- Closes the back of a robot's elbow, over the roll motor and round the torch cable's entry. IP54, spatter.
- Datum: the roll axis on the cover's joint plane; x rearward, y toward the motor, z up.
- Casing edge: a 160 mm round joined to a bay from y = 20 to 121, z = ±60. A gasket lies between.
- M5 threads at (y, z) = (-61, ±37), (8, ±71), (92, ±60); 4 mm dowels at (-30, ±65), 6 mm proud.
- Motor: 60 mm square, centred at y = 82.5, ending at x = 64.
- A 55 mm guide tube, bore 50 mm, turns ±150° on the axis and ends at x = 45. It has no bearing here; dust must stay out. A 63 mm seal, 5 mm wide, is available.
- A harness is coiled round the tube just ahead of the joint and must not touch the seal.
- 3,000 a year.

A dome for the tube and a square hood for the motor make a hollow shape that suits casting. At 3,000 a year a gravity die forms the outside in A356, and one sand core the inside. The hood's outside has 2° of draft.

The hood is 64 mm square inside and 67 mm deep, which leaves the motor 2 mm a side and 3 mm at its end.

The seal sits at x = 38 to 43, so the lip runs near the tube's end. Behind it a 57 mm bore gives the tube 1 mm all round; then a 50 mm hole continues the cable's way. The seal's boss reaches forward to x = 28 and fences the coil off the lip.

Joint face, seal seat and dowel holes are machined in one set-up, so the pins bring the seal true to the axis. The screws sit in pockets 16 mm above the joint. A small lug lets a lever lift the cover off its pins.

The part in CadQuery (millimetres):

```python
"""Rear cover. The code's x, y and z are the brief's y, z and x, so UP points rearward."""

import math
import cadquery as cq

DIE_DRAFT = 2  # degrees
LEAD_IN = 0.5
PLAY = 0.04  # goes on to the dowel holes
CLEARANCE = {3: 3.4, 4: 4.5, 5: 5.5, 6: 6.6, 8: 9, 10: 11, 16: 18}
MEDIUM_FLANGE = 60
ROLL_CENTRES = 1.5 * (30 + 80) / 2
CASING_WALL = 6
HOLLOW_D = 50
GUIDE_D = 55
DOME_H = 66
GUIDE_SEAL_D = 63
GUIDE_SEAL_W = 5
GUIDE_SEAL_Z = 38
COVER_PIN_D = 4
GUIDE_BOSS_Z = 28  # the seal's boss reaches forward and keeps the coiled harness off the lip


def level(z):
    return cq.Workplane("XY", origin=(0, 0, z))


def oblong(u0, u1, v0, v1, r):
    centre = ((u0 + u1) / 2, (v0 + v1) / 2)
    return cq.Sketch().push([centre]).rect(u1 - u0, v1 - v0).reset().vertices().fillet(r)


def panel(x, size, r):
    return oblong(x - size / 2, x + size / 2, -size / 2, size / 2, r)


def spin(corners):
    """Revolves corners (radius, height, fillet) about the z axis."""
    profile = cq.Workplane("XZ").moveTo(*corners[0][:2])
    for before, corner, after in zip(corners, corners[1:], corners[2:] + corners[:1]):
        if len(corner) == 2:
            profile = profile.lineTo(*corner)
            continue
        tip = cq.Vector(*corner[:2])
        come = (tip - cq.Vector(*before[:2])).normalized()
        go = (cq.Vector(*after[:2]) - tip).normalized()
        leg = corner[2] * math.tan(come.getAngle(go) / 2)
        start, end = tip - come * leg, tip + go * leg
        profile = profile.lineTo(start.x, start.y).tangentArcPoint((end.x, end.y), relative=False)
    return profile.close().revolve()


MOTOR_BAY = (20, 121, -60, 60)
MOTOR_BAY_R = 16
REAR_SPOTS, REAR_PINS = [(-61, 37), (-61, -37), (8, 71), (8, -71), (92, 60), (92, -60)], [(-30, 65), (-30, -65)]  # y, z from the roll axis
DOME = [(0, -2), (79.5, -2), (78, 24, 8), (56, 44, 20), (31, 50, 4), (30, DOME_H, 2), (0, DOME_H)]
DOME_ROOM = [(0, -2), (74, -2), (73, 22, 10), (53, 39.5, 16), (36.5, 43, 2), (36, GUIDE_BOSS_Z - 2), (29.5, GUIDE_BOSS_Z - 2), (29.5, 41), (23.5, 41), (23.5, DOME_H), (0, DOME_H)]
DOME_SCREW_Z, MOTOR_HOOD_H = 16, 72
DOME_LUG = oblong(-31, -15, 72, 82, 3)  # to lever the cover off its pins


def dome_casting():
    # collar and hood over the roll motor
    collar = (
        level(-2)
        .placeSketch(oblong(*MOTOR_BAY, MOTOR_BAY_R))
        .extrude(DOME_SCREW_Z + 4, taper=DIE_DRAFT)
        .faces(">Z").edges().fillet(5)
    )
    hood = (
        level(4)
        .placeSketch(panel(ROLL_CENTRES, MEDIUM_FLANGE + 16, 14))
        .extrude(MOTOR_HOOD_H - 4, taper=DIE_DRAFT)
        .faces(">Z").edges().fillet(5)
    )
    lug = level(-2).placeSketch(DOME_LUG).extrude(DOME_SCREW_Z + 4, taper=DIE_DRAFT)
    bosses = level(-2).pushPoints(REAR_SPOTS[4:]).circle(8).extrude(DOME_SCREW_Z + 3, taper=DIE_DRAFT)
    cover = collar.union(hood).union(spin(DOME)).union(lug).union(bosses)

    u0, u1, v0, v1 = MOTOR_BAY
    bay = oblong(u0 + CASING_WALL, u1 - CASING_WALL, v0 + CASING_WALL, v1 - CASING_WALL, MOTOR_BAY_R - CASING_WALL)
    room = (
        spin(DOME_ROOM)
        .union(level(-2).placeSketch(bay).extrude(DOME_SCREW_Z - 1))
        .union(level(-2).placeSketch(panel(ROLL_CENTRES, MEDIUM_FLANGE + 4, 8)).extrude(MOTOR_HOOD_H - 3))
        .cut(level(-2).pushPoints(REAR_SPOTS + REAR_PINS).circle(8).extrude(42))
    )
    return cover.cut(room)


# joint face
piece = dome_casting().cut(level(-3).box(300, 300, 3, centered=(True, True, False)))

# seal boss, seal seat, tube clearance and cable way
seal_r, tube_r, way_r = GUIDE_SEAL_D / 2, GUIDE_D / 2 + 1, HOLLOW_D / 2
seal_end = GUIDE_SEAL_Z + GUIDE_SEAL_W
piece = piece.cut(spin([
    (0, GUIDE_BOSS_Z - 3),
    (38, GUIDE_BOSS_Z - 3),
    (38, GUIDE_BOSS_Z),
    (seal_r + LEAD_IN, GUIDE_BOSS_Z),
    (seal_r, GUIDE_BOSS_Z + LEAD_IN),
    (seal_r, seal_end),
    (tube_r, seal_end),
    (tube_r, seal_end + 3),
    (way_r, seal_end + 3),
    (way_r, seal_end + 24),
    (0, seal_end + 24),
]))

# screw holes and screw pockets
piece = piece.cut(level(-0.5).pushPoints(REAR_SPOTS).circle(CLEARANCE[5] / 2).extrude(DOME_SCREW_Z + 3.5))
piece = piece.cut(level(DOME_SCREW_Z).pushPoints(REAR_SPOTS).circle(9.5 / 2).extrude(40 - DOME_SCREW_Z))

# pin holes
pin_r, core_r = (COVER_PIN_D + PLAY) / 2, (COVER_PIN_D - 0.2) / 2
pin_hole = spin([
    (0, -0.5),
    (pin_r, -0.5),
    (pin_r, 8),
    (core_r, 8),
    (core_r, 9),
    (0, 9 + core_r * math.tan(math.radians(20))),
])
for x, y in REAR_PINS:
    piece = piece.cut(pin_hole.translate((x, y, 0)))

result = piece
```
